We need 8 a year of an upright plate that closes one end of a pair of curved tracks and fastens them to a lifting link.

Datum: centre of the link's screws, heights upward. The link lies on the inner face and has four M4 at ±9 in height and ±10 across; the screws come from the outer face. On the outer face, the upper track's lug takes two M5 at height 67, ±6 across, screwed from the inner side. The lower track's 3 mm tab, 38 mm wide, has two M4 clearance holes at height −59, ±10 across; its screws come from the outer side. The upper track is 24 mm high, centred on its screws.

When a wearer leans on the machine, the upper track bends the plate out of its plane with about 32 N m at the link.

Bending at the link's upper screws sets the thickness. Across two Ø4.5 holes a 38 mm strip keeps 29 mm, and at 6 mm thick that gives 174 mm³, so 32 N m makes 184 MPa. 6061-T6 yields at 240. At 5 mm it would be 265 MPa and would yield.

The plate is a plain rectangle, 158 × 38 mm, laser-cut and then drilled. Its width matches the lower track's tab. Its upper edge, at height 79, is flush with the top of the upper track.

Link and lug holes are clearance holes. The two for the tab are tapped M4 through the plate, which gives 6 mm of thread and needs no nuts. All holes lie symmetrically about the upright centre line, so one plate serves at either end and on either side. Corners are rounded by 1 mm.

CAD program (FreeCAD, mm):

```python
"""End plate. The outer face is z = 0; x runs up toward the rail."""

import FreeCAD as App
import Part
from FreeCAD import Vector

END_PLATE_T = 6
ARC_W, END_PLATE_L = 38, 158
LINK_SCREWS = [(x, y) for x in (10, -10) for y in (9, -9)]
RAIL_H = 24
RAIL_Z = END_PLATE_L / 2 - RAIL_H / 2
LUG_PITCH = 12
LOWER_Z = -75
TAB_SCREW_Z = 16
TAB_SCREWS = (10, -10)
CLEAR = {2.5: 2.9, 3: 3.4, 4: 4.5, 5: 5.5}
END_PLATE_LINK_HOLES = [(y, x) for x, y in LINK_SCREWS]
END_PLATE_TAB_HOLES = [(LOWER_Z + TAB_SCREW_Z, y) for y in TAB_SCREWS]
END_PLATE_LUG_HOLES = [(RAIL_Z, k * LUG_PITCH / 2) for k in (1, -1)]


def holes(points, radius):
    return [
        Part.makeCylinder(radius, END_PLATE_T + 2, Vector(x, y, -END_PLATE_T - 1))
        for x, y in points
    ]


plate = Part.makeBox(
    END_PLATE_L, ARC_W, END_PLATE_T, Vector(-END_PLATE_L / 2, -ARC_W / 2, -END_PLATE_T)
)
plate = plate.makeFillet(1, [e for e in plate.Edges if e.BoundBox.ZLength > END_PLATE_T / 2])
plate = plate.cut(
    holes(END_PLATE_LINK_HOLES, CLEAR[4] / 2)
    + holes(END_PLATE_TAB_HOLES, 4 / 2)
    + holes(END_PLATE_LUG_HOLES, CLEAR[5] / 2)
)

result = plate
Part.show(result)
```
